The front axle of a site machine shifts sideways in its chassis, and a parallel bar keeps it from turning. This part guides that bar. The bar is hard-chromed, 29.95 mm in diameter, and slides 50 mm each way at about 15 mm/s. It passes through a steel bracket 45 mm thick with a 38 mm bore. A grease way meets that bore halfway through the bracket. At the end of travel, a yoke on the bar comes within 12 mm of the bracket's outer face. Side load reaches about 2 kN. Mud and water splash the area. There are two in each machine, 400 a year.

Slow sliding under grease, in dirt, suits phosphor bronze on chrome. The bush is turned from bronze tube. It fills the bracket's whole 45 mm, so pressure is 2,000 / (30 × 45) = 1.5 MPa.

The outside is 38.06 mm for a press fit in the 38 mm bore. Pressing closes the inside by about 0.05 mm, so it is turned to 30.05 and ends near 30.00, which leaves 0.05 mm of clearance on the bar. No reaming is planned after fitting.

A 46 mm flange, 4 mm thick, stops the bush at the bracket's outer face and leaves 8 mm to the yoke at full travel. One 4 mm hole at mid-length lets the grease through, and the bush must be turned to face the grease way before it is pressed in. Both bore edges are chamfered so that the bar enters freely.

The model, in build123d:

```python
"""Guide bush."""

from functools import cache
from build123d import *

PRESS, CLOSING = 0.06, 0.05  # a bronze bush's interference, and what its bore loses when it is pressed in
GREASE_HOLE = 4
GUIDE_D = 30
BRACKET = 45
GUIDE_BUSH = 38


def at(point, way=(0, 0, 1), x=None):
    """A place whose z points that way."""
    return Location(Plane(origin=point, z_dir=way, x_dir=x))


X = (1, 0, 0)
BASE = (Align.CENTER, Align.CENTER, Align.MIN)


def outline(points, mode=Mode.ADD):
    """A polygon in the open sketch; a third number rounds that corner."""
    if sum(a[0] * b[1] - b[0] * a[1] for a, b in zip(points, [*points[1:], points[0]])) < 0:
        points = points[::-1]
    with BuildSketch() as shape:
        Polygon(*[p[:2] for p in points], align=None)
        for p in points:
            if len(p) > 2:
                fillet(shape.vertices().sort_by_distance((p[0], p[1], 0))[0], p[2])
    add(shape.sketch, mode=mode)


def rod(d, start, way, length, mode=Mode.ADD):
    with Locations(at(start, way)):
        Cylinder(d / 2, length, align=BASE, mode=mode)


def spun(points, mode=Mode.ADD):
    """A profile of (radius, z) turned about z."""
    with BuildSketch(Plane.XZ) as shape:
        outline(points)
    revolve(shape.sketch, Axis.Z, mode=mode)


def through(d, start, way, length):
    rod(d, start, way, length, Mode.SUBTRACT)


def flanged_bush(bore, outside, long, flange_d, flange, greased=False):
    """Pressed in along +z until the flange stops at z = 0; a grease hole is turned to face its nipple."""
    r, big, c = (bore + CLOSING) / 2, (outside + PRESS) / 2, 0.5
    with BuildPart() as part:
        spun([(r + c, -flange), (flange_d / 2, -flange), (flange_d / 2, 0), (big, 0), (big, long - 1), (big - c, long), (r + c, long), (r, long - c),
              (r, c - flange)])
        if greased:
            through(GREASE_HOLE, (0, 0, long / 2), X, outside)
    return part.part


@cache
def make_guide_bush():
    return flanged_bush(GUIDE_D, GUIDE_BUSH, BRACKET, GUIDE_BUSH + 8, 4, greased=True)


result = make_guide_bush()
```
